Tension arm for a small belt sander, 3,000 a year. A spring pulls one end, the other presses an idler against the belt, and the user's thumb pushes the spring's end back to free the belt.

Datum: the pivot's axis and the arm's back face.
- Pivot: a greased 8.92 mm steel journal, with an 18 mm PTFE washer on each face of the arm.
- Idler axle: M8 screw, 24 mm from the pivot, its head behind the arm, 13 mm across and only 1.5 mm high.
- Thumb post: a long M5 screw, 21 mm from the pivot, 135° anticlockwise from the idler. It must stand rigidly, with a lock nut against the arm's front face, and also project behind the arm.
- Room: a wall 2.5 mm behind; the belt's edge 7 mm in front.

The spring pulls with about 20 N. A rough thumb puts 60 N on the post, 38 mm in front of the datum. Wet and gritty surroundings.

A flat bell crank is enough, laser-cut from 3 mm stainless 304 and tumbled. The thickness comes from the post: 3 mm gives its M5 thread nearly four pitches. The 60 N thumb also twists that leg by about 60 x 36.5 = 2,190 N mm, or 80 MPa in shear on an 11 x 3 mm section, which 304 carries.

The outline follows the holes. Radii of 7.5 mm round pivot and axle and 5.5 mm round the post leave at least 3 mm of metal everywhere. The inner corner between the legs is rounded to 3 mm.

The axle's 8.4 mm hole is cut by the laser. The pivot is drilled and reamed to 9 mm, because its 0.08 mm of play and smooth wall decide how freely the arm swings. The post's hole is drilled and tapped right through, so the screw can project behind. The lock nut takes up the thread's play, which would let so long a post wobble.

The part in CadQuery (millimetres):

```python
"""Arm."""

from math import acos, cos, degrees, radians, sin, tan
import cadquery as cq

M5 = 5
CLEAR_M8 = 8.4


def polar(length, angle):
    return cq.Vector(length * cos(radians(angle)), length * sin(radians(angle)))


PIVOT = cq.Vector(0, 0)
IDLER_LEG, POST_LEG, POST_ANGLE = 24, 21, 135
ARM_T = 3
ARM_R = 7.5
POST_EYE_R = 5.5
CROTCH_R = 3
PIVOT_D = 9
TENSIONER, POST = PIVOT + cq.Vector(IDLER_LEG, 0), PIVOT + polar(POST_LEG, POST_ANGLE)

# Directions in which the post leg's two flanks face
spread = degrees(acos((ARM_R - POST_EYE_R) / POST_LEG))
inner, outer = POST_ANGLE - spread, POST_ANGLE + spread

# The inner flank meets the top of the idler leg here
crotch_x = ARM_R * tan(radians((90 - inner) / 2))
eye_start = POST + polar(POST_EYE_R, outer)

arm = (
    cq.Workplane("XY")
    .moveTo(crotch_x, ARM_R)
    .lineTo(IDLER_LEG, ARM_R)
    .threePointArc((IDLER_LEG + ARM_R, 0), (IDLER_LEG, -ARM_R))
    .lineTo(0, -ARM_R)
    .threePointArc(polar(ARM_R, (outer + 270) / 2), polar(ARM_R, outer))
    .lineTo(eye_start.x, eye_start.y)
    .threePointArc(POST + polar(POST_EYE_R, POST_ANGLE), POST + polar(POST_EYE_R, inner))
    .close()
    .extrude(ARM_T)
    .edges(cq.selectors.NearestToPointSelector((crotch_x, ARM_R, ARM_T / 2)))
    .fillet(CROTCH_R)
)
for place, d in (PIVOT, PIVOT_D), (TENSIONER, CLEAR_M8), (POST, M5):
    arm = arm.cut(cq.Workplane("XY").center(place.x, place.y).circle(d / 2).extrude(ARM_T))

result = arm
```
